We need the fixed plate that a sliding battery tray is clamped to, in a model plane. Take the right-hand rail's inner face as y = 0, with y toward the tray's middle, and the centre of the rail's opening as x = 0, with x forward; mm. The rail is 2 thick and its opening is 12.2 long and 2.2 high. The tray's underside slides along the top of your plate. An M4 thumb screw comes down through the tray at x 18, y 7. Below the plate its nut sits in a holder measuring 14 along x and 12.5 along y, centred on the screw, which needs a flat face to sit on. In a hard stop the tray pushes fore or aft with 11 N. 6,000 a year.

The screw squeezes tray and plate directly together, so clamping doesn't bend the plate. What it must carry into the rail is the tray's 11 N push. 2 mm plywood is enough, cut by laser like its neighbours.

A 12 mm tab enters the rail's opening with 0.1 mm to spare at each end, and takes the push in shear. It stops 0.2 mm short of the rail's outer face, so nothing sticks out there. The rest of that 35 mm edge is glued against the rail and stops the plate from twisting: 11 N at 7 mm is only 77 N mm.

The plate reaches 16 mm in from the rail, so the nut's holder lies wholly on it, with 2.75 mm over at the inner edge. The hole is 4.5 mm, free for an M4 screw.

The part in OpenSCAD (millimetres):

```openscad
// Tray lock plate, its underside at z = 0. The brief's origin lies at x = 290, y = -34 here; x and y point the same way.

$fn = 96;

PLAY = 0.2;  // moulded and laser-cut fits
PLY = 2;
RAIL_Y = 34;
LOCK_PLATE_TAB = 284;
TAB = 12;
LOCK_PLATE_X = [281, 316];
LOCK_PLATE_Y = -18;
THUMB_AT = [308, -27];
THUMB_SCREW = 4;  // diameter

module rectangle(u, v, radius = 0) {
    offset(r = radius)
        offset(delta = -radius)
            translate([u[0], v[0]])
                square([u[1] - u[0], v[1] - v[0]]);
}

module plate() {
    difference() {
        union() {
            rectangle(LOCK_PLATE_X, [-RAIL_Y, LOCK_PLATE_Y], 2);
            rectangle([LOCK_PLATE_TAB, LOCK_PLATE_TAB + TAB], [PLAY - RAIL_Y - PLY, 1 - RAIL_Y]);
        }
        translate(THUMB_AT)
            circle(r = THUMB_SCREW / 2 + 0.25);
    }
}

linear_extrude(height = PLY)
    plate();
```
